One screw tightens each power terminal of a motor contactor. It turns in a floating aluminium cage and pushes a swivelling saddle onto the cable.

Distances run along the axis from the saddle's outer face, with the terminal fully open.
- Cage thread: M10 x 1.5, from 0.3 to 15.3 mm.
- Saddle: 3 mm thick, with a 5.3 mm hole countersunk at 90° to 8.3 mm on the cable's side. The screw must keep hold of it, let it swivel, and stay clear of the cable.
- Two ribs of the plastic housing, at 39 mm, stop the screw when undone; it then pushes the cage back. They start 2.9 mm to each side of the axis.
- Travel through the cage: 27.1 mm, until both cable openings are shut.
- Drive: 4 mm hex key, 12 N m. At a friction coefficient of 0.15 this gives 7.9 kN.
- 180,000 are needed a year.

The travel rules out a head. After 27.1 mm the screw's outer end lies 3.4 mm inside the cage's thread, where a head would have struck the cage. So it is a plain M10 stud, 39 mm long to meet the ribs, and 11.6 mm of thread still holds with the terminal shut.

The hex socket is 4 mm across flats and 6 mm deep. Its corners stay 2.3 mm from the axis, so the ribs land on solid rim. At 12 N m each flat takes 12,000 / (6 x 0.58) = 3.5 kN on half its width, 1.15 x 6 mm, or about 500 MPa. Soft C10C would round out, so the screw is case hardened to 50 HRC.

The 8 mm end face carries the thrust; the 5 mm pivot only retains the saddle. It is left soft for flaring to 7.2 mm, and ends 0.3 mm short of the cable. Pivot and socket are headed in two blows, the thread rolled.

The screw enters the cage pivot first, so its plain shank must pass the bore of the M10 thread, 8.4 mm. A 9 mm shank would be 0.6 mm too thick, and the screw couldn't be fitted; at 8 mm it passes with 0.4 mm to spare. The end face bears on 28 mm2 round the saddle's hole; 12 N m gives 7.9 kN there, or 280 MPa, which the saddle's C45 steel stands.

The part in OpenSCAD (millimetres):

```openscad
// Clamp screw.

$fn = 96;

CLAMP_D = 10;
CLAMP_L = 39;
SHANK_D = 8;  // passes the bore of the cage's thread
THREAD_START = 1;
SOCKET = 4;  // across flats
SOCKET_H = 6;
PIVOT_D = 5;
PIVOT_L = 1.6;
PIVOT_FLARE = 1.1;

staked = true;

eps = 0.01;

module body() {
    rotate_extrude()
        polygon(concat(
            staked  // its pivot is flared loosely in the saddle
                ? [[0, -PIVOT_L - PIVOT_FLARE],
                   [PIVOT_D / 2 + PIVOT_FLARE, -PIVOT_L - PIVOT_FLARE],
                   [PIVOT_D / 2, -PIVOT_L]]
                : [[0, -PIVOT_L - 1.5 * PIVOT_FLARE],
                   [PIVOT_D / 2, -PIVOT_L - 1.5 * PIVOT_FLARE]],
            [[PIVOT_D / 2, 0],
             [SHANK_D / 2, 0],
             [SHANK_D / 2, THREAD_START],
             [CLAMP_D / 2, THREAD_START],
             [CLAMP_D / 2, CLAMP_L],
             [0, CLAMP_L]]
        ));
}

module socket() {
    translate([0, 0, CLAMP_L - SOCKET_H])
        cylinder(r = SOCKET / 2 / cos(30), h = SOCKET_H + eps, $fn = 6);
}

difference() {
    body();
    socket();
}
```
